- Joins a flat blade to one of the four arms that turn a concrete float pan.
- Datum: the pan's axis of rotation; r outward along the arm.
- The blade is hard wear steel, 3 thick and 140 wide, from r 115 to 395. It must stay whole under the arm, with nothing standing out below.
- The arm is a hexagon bar, 22 across its flats, that ends at r 365. Two M8 × 30 screws go down through it at r 190 and 330.
- Peak torque at the pan: 270 N m, over four blades, which push at r 290.
- Wet, gritty cement paste; blades wear and are replaced.
- 400 a year.

The blade is too thin and too hard to thread, so the bar gives the screws their thread and is welded onto it. S355 takes that weld well.

The screws reach 30 − 22 = 8 mm below the arm. The bar is 10 mm thick, so an M8 gets 8 mm of thread and its tip stays clear of the blade.

Each blade pushes with 270 / 4 / 0.29 = 233 N. It acts between the two screws, and the outer one takes 166 N of it, little for an M8.

The bar is 25 mm wide, which leaves 8.5 mm of steel beside each thread. It runs from r 150 to 370, 40 mm past each screw, so it is the same from either end and can't be welded on the wrong way round. It is cut by laser from plate and tapped.

The model, in build123d:

```python
"""Blade bar."""

from functools import cache
from build123d import *

SPOKE_SCREWS = (190, 330)
BAR_R = (150, 370)
BAR_W = 25
BAR_T = 10


def span(x0, x1, y0, y1, r=0, mode=Mode.ADD):
    """A rectangle between limits in the open sketch."""
    with Locations(((x0 + x1) / 2, (y0 + y1) / 2)):
        RectangleRounded(x1 - x0, y1 - y0, r, mode=mode) if r else Rectangle(x1 - x0, y1 - y0, mode=mode)


def holes(points, d):
    with Locations(*points):
        Circle(d / 2, mode=Mode.SUBTRACT)


@cache
def make_blade_bar():
    with BuildPart() as bar:
        with BuildSketch():
            span(*BAR_R, -BAR_W / 2, BAR_W / 2, 3)
            holes([(r, 0) for r in SPOKE_SCREWS], 8)
        extrude(amount=BAR_T)
    return bar.part


result = make_blade_bar()
```
